Each driven wheel of a small toy car has its own short axle. Positions in mm from its inner end; the bores of all neighbours will follow your diameters.

- Two plain plastic bearings: 0 to 2.1 and 7.1 to 9.4.
- A gear, pressed on, fills 4.6 to 6.9. Between 2.5 and 4.0 a neighbouring wheel passes 1.8 from the centre line.
- A clutch wheel, pressed on, fills 9.6 to 13.25.
- The wheel hub, 13.3 to 15.6, turns free on the axle and must not come off.
- All three are put on from the inner end.
- The tyre's middle is at 13. It carries 26 N when a hand leans on the roof, and up to 86 N if the hand leans on the rear corner.
- Torque up to 49 mN m.
- Indoor air, some damp hands.
- 60,000 a year, at toy cost.

Everything slides on from the inner end, so the axle grows outward in steps: 2.0 mm to 6.9, 2.5 to 13.25, 3.2 to 15.65, then a head of 4.8 mm that keeps the hub on. Each step is a shoulder to which gear or clutch wheel is pressed, so no fixture has to set them.

At 60,000 a year such a shape is cold headed. Wire of 3.2 mm is extruded down to the two smaller steps, and the 1 mm head needs only 2.25 mm of wire. Turning would waste most of the bar. Straight knurls are then rolled on the two press seats, which are drawn at their mean diameter, and nickel plating stops rust.

The weakest section is the 2 mm neck at the gear's shoulder. With 26 N on the wheel it sees about 130 MPa. With 86 N it sees about 420, close to the yield of cold-worked steel, so that case must be tested. It is the price of the gear's shoulder.

CAD program (FreeCAD, mm):

```python
"""Axle."""

import FreeCAD as App
import Part
from FreeCAD import Vector

RIB_T = 1.2
TRACK = 54
HUB_W = 3
FLOAT = 0.2  # end float of a gear, each way
OUTPUT_X = 18.6
OUTPUT_W = 2.1
SHAFT_X, SHAFT_D, BEARING_D, JOURNAL_D, SHAFT_CHAMFER = 14, 2, 2.5, 3.2, 0.3  # the axle's inner end, and its steps from there
AXLE_HEAD_D, AXLE_HEAD_T = 4.8, 1
HUB_END, HUB_PLAY = 2.6, 0.1  # the end of the hub's boss, from the wheel's middle, and its play. The journal bears the car
HUB_WEB_Z = HUB_W / 2 - RIB_T
CLUTCH_Z1 = HUB_WEB_Z - HUB_PLAY / 2
WHEEL_AT = TRACK / 2 - SHAFT_X
GEAR_STOP, CLUTCH_STOP, HEAD_AT = OUTPUT_X + OUTPUT_W + FLOAT - SHAFT_X, WHEEL_AT + CLUTCH_Z1, WHEEL_AT + HUB_END + HUB_PLAY / 2
AXLE_PROFILE = [(0, 0), (SHAFT_D / 2 - SHAFT_CHAMFER, 0), (SHAFT_D / 2, SHAFT_CHAMFER), (SHAFT_D / 2, GEAR_STOP), (BEARING_D / 2, GEAR_STOP),
                (BEARING_D / 2, CLUTCH_STOP), (JOURNAL_D / 2, CLUTCH_STOP), (JOURNAL_D / 2, HEAD_AT), (AXLE_HEAD_D / 2, HEAD_AT),
                (AXLE_HEAD_D / 2, HEAD_AT + AXLE_HEAD_T - SHAFT_CHAMFER), (AXLE_HEAD_D / 2 - SHAFT_CHAMFER, HEAD_AT + AXLE_HEAD_T), (0, HEAD_AT + AXLE_HEAD_T)]

points = [Vector(r, 0, z) for r, z in AXLE_PROFILE]
profile = Part.Face(Part.makePolygon(points + points[:1]))
axle = profile.revolve(Vector(0, 0, 0), Vector(0, 0, 1), 360)

result = axle
Part.show(result)
```
